We need the piece that ties a robot arm's column into its steel base. Datum: the column's axis, at the underside of the base's 10 mm deck. Two rectangular tubes run below, 160 mm wide, centred 125 mm either side of the axis, with their tops 15 mm down. Eight M12 screws come through column foot and deck, at the corners and side middles of a 250 mm square, and reach 13 mm below the datum. Cables pass down the axis through an 80 mm hole in the deck. Two locating pins in the deck, at (-125, -62) and (62, 125), need a floor to stand on. The arm tips the column with up to 841 N m at its shoulder, 1.2 m above the datum, and as it stops it also pushes there with up to 650 N, from any side. Dry hall; 50 a year.

The screws need a thread that the 10 mm deck can't give, since it is thinner than one M12 diameter. A 15 mm plate fills the space between deck and tubes, and its through threads hold 13 mm of screw. At the deck the push adds to the shoulder's moment: 841 + 650 x 1.2 = 1620 N m. Three screws on one side share the tipping load: 1620 / 0.25 / 3 = 2.2 kN each.

The plate is 330 mm square. That leaves 40 mm of metal outside the screw lines, and lays 120 mm on each tube for welding, so the moment goes into both. The 80 mm bore continues the deck's hole and falls within the 90 mm gap between the tubes. There are no holes under the two pins, so they stand on solid plate.

S235 welds to the tubes. The outline and bore are laser cut, the threads drilled and tapped, and the plate is coated with the finished base.

CAD program (FreeCAD, mm):

```python
"""Pedestal pad. Its underside is z = 0; the datum, at the deck's underside, is its top, z = 15."""

import FreeCAD as App
import Part
from FreeCAD import Vector

PAD = 330
PAD_T = 15
COLUMN_BORE = 80
COLUMN_BOLTS = [(x, y) for x in (-125, 0, 125) for y in (-125, 0, 125) if x or y]


def at_height(points, z):
    return [Vector(x, y, z) for x, y in points]


def drill(places, diameter, depth):
    """Holes down from each place; a tapped hole is drawn at its major diameter."""
    return [Part.makeCylinder(diameter / 2, depth, at - Vector(0, 0, depth)) for at in places]


def disc(diameter, z0, z1):
    return Part.makeCylinder(diameter / 2, abs(z1 - z0), Vector(0, 0, min(z0, z1)))


def slab(length, width, radius, z0, z1):
    box = Part.makeBox(length, width, z1 - z0, Vector(-length / 2, -width / 2, z0))
    upright = [e for e in box.Edges if e.BoundBox.ZLength > (z1 - z0) / 2]
    return box.makeFillet(radius, upright)


pad = slab(PAD, PAD, 10, 0, PAD_T)
pad = pad.cut(drill(at_height(COLUMN_BOLTS, PAD_T), 12, PAD_T))
pad = pad.cut(disc(COLUMN_BORE, 0, PAD_T))

result = pad
Part.show(result)
```
